- Closes a greased gearbox in a small robot, steadies its shafts and holds the motor down. 50,000 a year.
- Datum: output shaft's axis, z from the floor. The nylon case's joint face is at z 48.8, with screw bosses at (0, 22), (17.6, −23) and (−52, −2) for 2.6 mm screws.
- Output shaft: steel, 2.5 mm, turning at 140 rpm, end at z 51.4. This is its upper bearing, with up to 10 N sideways at stall.
- Two fixed 2 mm steel pins at (0, −20) and (−14.5, −16.1), ends at z 50.6. The gears on them end at z 48.4 and must not climb.
- Gear room in the case: 14.35 mm round both pins and the line between them and the shaft, 18.55 mm round the shaft.
- Motor: lies along x from −57 to −32 at y −16.1, 20.1 wide, flat top at z 50.75. Its bay in the case joins the gear room and is 36.3 by 21.1 mm, centred on (−44.5, −16.1).
- The cover above leaves z 52.5 over the motor and 56 over the shaft.

Because a steel shaft turns in it, the lid is moulded in acetal and is its own bearing. The bore is 2.6 mm for the 2.5 mm shaft. With about 1.9 mm of contact, 10 N gives 10 / (2.5 × 1.9) = 2.1 MPa, so no bush is needed.

The plate is 1.5 mm thick, with raised blind bosses over the shaft and the pins. The pins' bores are 2.04 mm: the pins are fixed in the case and only need steadying. Short posts round them end at z 48.5 and leave 0.1 mm above the gears.

A lip, 1.8 mm deep, fits inside the gear room's wall with 0.1 mm of clearance. It helps to keep the grease in, and is left out across the motor's bay. The pins locate the lid, as their bores leave them only 0.02 mm a side. They enter these when the lid is still 2.1 mm up, before the lip reaches the case.

A hump with a 1.5 mm roof covers the motor 0.05 mm above its flat. Its top, at z 52.3, stays under the cover.

The part in CadQuery (millimetres):

```python
"""Gearcase lid."""

from math import cos, radians, sin, tan
import cadquery as cq

RIB = 1.5
DRAFT = 1
CLEAR_D = 2.9
BOSS_D = 5.6
CLOSE_PLAY = 0.1  # of the output shaft in its bore
PIN_D = 2
MODULE = 0.5
OUTPUT_MODULE = 0.8
PINION_TEETH = 12
WHEEL_TEETH = 48
OUTPUT_PINION_TEETH = 10
OUTPUT_TEETH = 40
CENTRES = MODULE * (PINION_TEETH + WHEEL_TEETH) / 2
OUTPUT_CENTRES = OUTPUT_MODULE * (OUTPUT_PINION_TEETH + OUTPUT_TEETH) / 2
MIDDLE_ANGLE, CROWN_ANGLE = -90, 165  # at these, each mesh stands tooth in gap
MOTOR_FLATS = 15.1
MOTOR_L = 25
MOTOR_Z = 43.2
MOTOR_OFF = 17.5
CASE_TOP = 48.8
ROOM_R = 14.2
OUTPUT_ROOM_R = 18.4
BAY_L = 36
BAY_W = 20.8
OUTPUT_Z = 45.2
GEAR_TOP = 48.4
GEAR_HUB_D = 4.6
GEAR_PIN_Z = 34.6
GEAR_PIN_L = 16
PIN_LID_D = PIN_D + 0.04
LID_SCREWS = [(0, 22), (17.6, -23), (-52, -2)]
END_PLAY = 0.2
SEAT_D = 2.5
SHAFT_END_L = 6.2


def polar(r, angle, about=(0, 0)):
    return about[0] + r * cos(radians(angle)), about[1] + r * sin(radians(angle))


MIDDLE_AT = polar(OUTPUT_CENTRES, MIDDLE_ANGLE)
CROWN_AT = polar(CENTRES, CROWN_ANGLE, MIDDLE_AT)
MOTOR_X, MOTOR_Y = CROWN_AT[0] - MOTOR_OFF, CROWN_AT[1]
BAY_X = MOTOR_X - 12.5


def post(x, y, d, z0, z1, draft=0.0):
    """A round post or hole: d across at z0, narrowing toward z1 by the draft."""
    if draft:
        high = abs(z1 - z0)
        end_r = d / 2 - high * tan(radians(draft))
        way = cq.Vector(0, 0, 1 if z1 > z0 else -1)
        return cq.Workplane(obj=cq.Solid.makeCone(d / 2, end_r, high, cq.Vector(x, y, z0), way))
    return cq.Workplane("XY", origin=(x, y, z0)).circle(d / 2).extrude(z1 - z0)


def pad(x, y, long, wide, z0, z1, r=0.0, draft=DRAFT):
    """A rectangular pad, rib or pocket: long by wide at z0, narrowing toward z1 by the draft."""
    outline = cq.Sketch().rect(long, wide)
    if r:
        outline = outline.vertices().fillet(r).reset()
    return cq.Workplane("XY", origin=(x, y, z0)).placeSketch(outline).extrude(z1 - z0, taper=draft)


def lead_in(x, y, d, z, way):
    """A chamfer at the mouth of a hole that runs up (1) or down (-1) from z."""
    return post(x, y, d + 0.6, z, z + 0.4 * way, 45)


def gear_room(grow, z0, z1, draft_angle):
    """The outline round the three gears, grow larger than their room."""
    return (
        cq.Workplane("XY", origin=(0, 0, z0))
        .polyline([(0, 0), CROWN_AT, MIDDLE_AT])
        .close()
        .offset2D(ROOM_R + grow)
        .extrude(z1 - z0, taper=draft_angle)
        .union(post(0, 0, 2 * (OUTPUT_ROOM_R + grow), z0, z1, draft_angle))
    )


top, motor_top, pin_top = CASE_TOP + RIB, MOTOR_Z + MOTOR_FLATS / 2 + 0.05, GEAR_PIN_Z + GEAR_PIN_L + 0.2

# reaches down inside the case's wall and helps to keep the grease in
lip = (
    gear_room(0.05, CASE_TOP, CASE_TOP - 1.8, 5)
    .cut(gear_room(-1.1, CASE_TOP - 1.8, CASE_TOP, 2))
    .cut(pad(BAY_X, MOTOR_Y, BAY_L + 1, BAY_W + 1, CASE_TOP - 2, CASE_TOP, draft=0))
)

lid = gear_room(1.7, CASE_TOP, top, 0).union(
    pad(BAY_X, MOTOR_Y, BAY_L + 3.4, BAY_W + 3.4, CASE_TOP, top, 2.7, 0)
)
for x, y in LID_SCREWS:
    lid = lid.union(post(x, y, BOSS_D + 0.4, CASE_TOP, top)).cut(post(x, y, CLEAR_D, CASE_TOP, top))
lid = lid.union(lip)

# hump that holds the motor down
lid = lid.union(
    pad(MOTOR_X - MOTOR_L / 2, MOTOR_Y, MOTOR_L + 3.8, 20.6, top, motor_top + RIB, 2, 5)
).cut(pad(MOTOR_X - MOTOR_L / 2, MOTOR_Y, MOTOR_L + 0.8, 17.6, CASE_TOP, motor_top, 0.5, 5))

for x, y in (MIDDLE_AT, CROWN_AT):  # end stops of the gears
    lid = lid.union(post(x, y, GEAR_HUB_D, CASE_TOP, GEAR_TOP + END_PLAY / 2, DRAFT))

for (x, y), d, low, high in (
    ((0, 0), SEAT_D + CLOSE_PLAY, CASE_TOP, OUTPUT_Z + SHAFT_END_L + 2 * END_PLAY),
    *[(at, PIN_LID_D, GEAR_TOP + END_PLAY / 2, pin_top) for at in (MIDDLE_AT, CROWN_AT)],
):
    lid = (
        lid.union(post(x, y, d + 3, top, high + 1.3, 10))
        .cut(post(x, y, d, low, high))
        .cut(lead_in(x, y, d, low, 1))
    )

result = lid
```
